A toothed belt with two pulleys runs on the end of a linear axis and has to be shut off from fingers and dust. The cover goes on an aluminium plate that carries the motor.

- The plate is 239.7 mm long, 72.5 high and 10 thick. Its lower edge is 2.5 above the surface that the axis is bolted to, and the cover must stay above that surface.
- Pulleys and shafts stand up to 23 mm proud of the plate's outer face.
- Over the 115 mm next to the motor's end, the plate continues downward past its lower edge.
- The plate's end faces can be threaded.
- Leads pass 60 mm or more from the plate's outer face. At the end away from the motor they turn forward, 13 mm or more from the plate's end face, in two layers: 10 to 17 and 21 to 28 mm above the surface that the axis is bolted to.
- Dealers take the cover off to change or tighten the belt, with the robot in place.
- No load but a knock. 200 a year.

At 200 a year a folded box needs no tool of its own, so I cut it by laser from 1.5 mm 5052-H32, which takes tight bends, fold up four walls and paint it black.

Outside it is 243 x 76.5 x 38 mm. The pulleys clear its face by 3.5 mm. Three walls reach over the full thickness of the plate. The lower one is 27.5 mm deep and stops 0.5 mm short of the plate's outer face, because the plate runs on downward there. The lower wall stands 0.5 mm above the mounting surface.

The cover has 0.5 mm of play above the plate, but only 0.15 at each end. Its corners are left open, so the end walls can spring over the plate and be drawn tight. Two M3 screws in each end hold it. They are reached from the sides. At the end away from the motor the lower one, 17 mm above the mounting surface, needs a 2 mm key with a shank of 75 mm or more, put in between the two layers of leads.

Fingers stay out, but the bare sheet would let dust in: each of the four open corners is a slot 2.1 mm wide. So after painting I fill all four slots with soft silicone, from the face to the plate; it gives enough for the end walls to spring. It cures before the cover is fitted, so that it doesn't stick to the plate. The 0.5 mm slits along the plate's upper and lower edges would let dust in too, and are together about as large as the four slots. So I stick soft self-adhesive foam, 10 x 2 mm, along the inside of the upper and lower walls from end to end, with its edge 29 mm from the cover's outer face. The plate's outer face lies at 28 mm and presses it by 1 mm. Two of the screws that hold the plate stand close to its lower edge; there the washers press the foam's edge by 1.8 mm and the heads dent its side by 0.5 mm, and it is soft enough to give way. Two of the motor's M6 holes in the plate lie across the lower foam, and their screws end 2 mm below the plate's outer face. The foam reaches only 1 mm into them, and dust would pass under it. So once the motor is on, both holes are filled flush with silicone, which cures before the cover is fitted.

CAD program (FreeCAD, mm):

```python
"""X belt cover. It lies with its outer face on z = 0 and its walls upward; the motor's end is at -x.
y = 0 is 35 mm above the surface that the axis is bolted to."""

import math
import FreeCAD as App
import Part
from FreeCAD import Vector

CLEAR = {3: 3.4, 4: 4.5, 5: 5.5, 6: 6.6}
WIDTH, AXIS_Z = 120, 35
EDGE = WIDTH / 2
PLATE_T = 10
BELT_COVER_L = 38
BELT_SCREW_Z = 18
BELT_PLAY = 0.5
X_BELT_BOX = (0.5, 77)  # its lower wall stays above the face that X is mounted on
SHEET_T = 1.5
MOTOR_FRAME = 80
FOLD = 140  # from the screw to a folded motor
BOTH = (-1, 1)


def paired(y, z):
    return [(-y, z), (y, z)]


def rectangle(x0, y0, x1, y1):
    return [Vector(x0, y0, 0), Vector(x1, y0, 0), Vector(x1, y1, 0), Vector(x0, y1, 0)]


def flange(start, end, length, t):
    """A square bend and its leg for a sheet that lies on z = 0, along the edge from start to end with the sheet to its left.
    The edge is where the bend begins; length is outside."""
    along = end - start
    outward = along.cross(Vector(0, 0, 1)).normalize()

    def at(x, z):
        return start + outward * x + Vector(0, 0, z)

    def bend(radius):
        h = radius * math.sqrt(0.5)
        return Part.Arc(at(0, 2 * t - radius), at(h, 2 * t - h), at(radius, 2 * t)).toShape()

    section = Part.Wire([
        bend(2 * t),
        Part.makeLine(at(2 * t, 2 * t), at(2 * t, length)),
        Part.makeLine(at(2 * t, length), at(t, length)),
        Part.makeLine(at(t, length), at(t, 2 * t)),
        bend(t),
        Part.makeLine(at(0, t), at(0, 0)),
    ])
    return Part.Face(section).extrude(along)


BEND = 2 * SHEET_T
BELT_COVER_SCREWS = paired(BELT_SCREW_Z, BELT_COVER_L - PLATE_T / 2)

# Outside of the belt cover: its length, and its lower and upper face
length = EDGE + FOLD + MOTOR_FRAME / 2 + 3
low, high = X_BELT_BOX

corners = rectangle(BEND - length / 2, low + BEND - AXIS_Z, length / 2 - BEND, high - BEND - AXIS_Z)
# The lower one stops short of the plate's tab
flange_lengths = [BELT_COVER_L - (PLATE_T + BELT_PLAY), *[BELT_COVER_L] * 3]

# After painting, soft silicone fills the four open corners, and foam is stuck along the upper and lower walls
sheet = Part.Face(Part.makePolygon(corners + corners[:1])).extrude(Vector(0, 0, SHEET_T))
flanges = [flange(start, end, leg, SHEET_T)
           for start, end, leg in zip(corners, corners[1:] + corners[:1], flange_lengths)]
piece = sheet.multiFuse(flanges).removeSplitter()

holes = [Part.makeCylinder(CLEAR[3] / 2, SHEET_T, Vector(way * length / 2, y, z), Vector(-way, 0, 0))
         for way in BOTH for y, z in BELT_COVER_SCREWS]

result = piece.cut(holes)
Part.show(result)
```
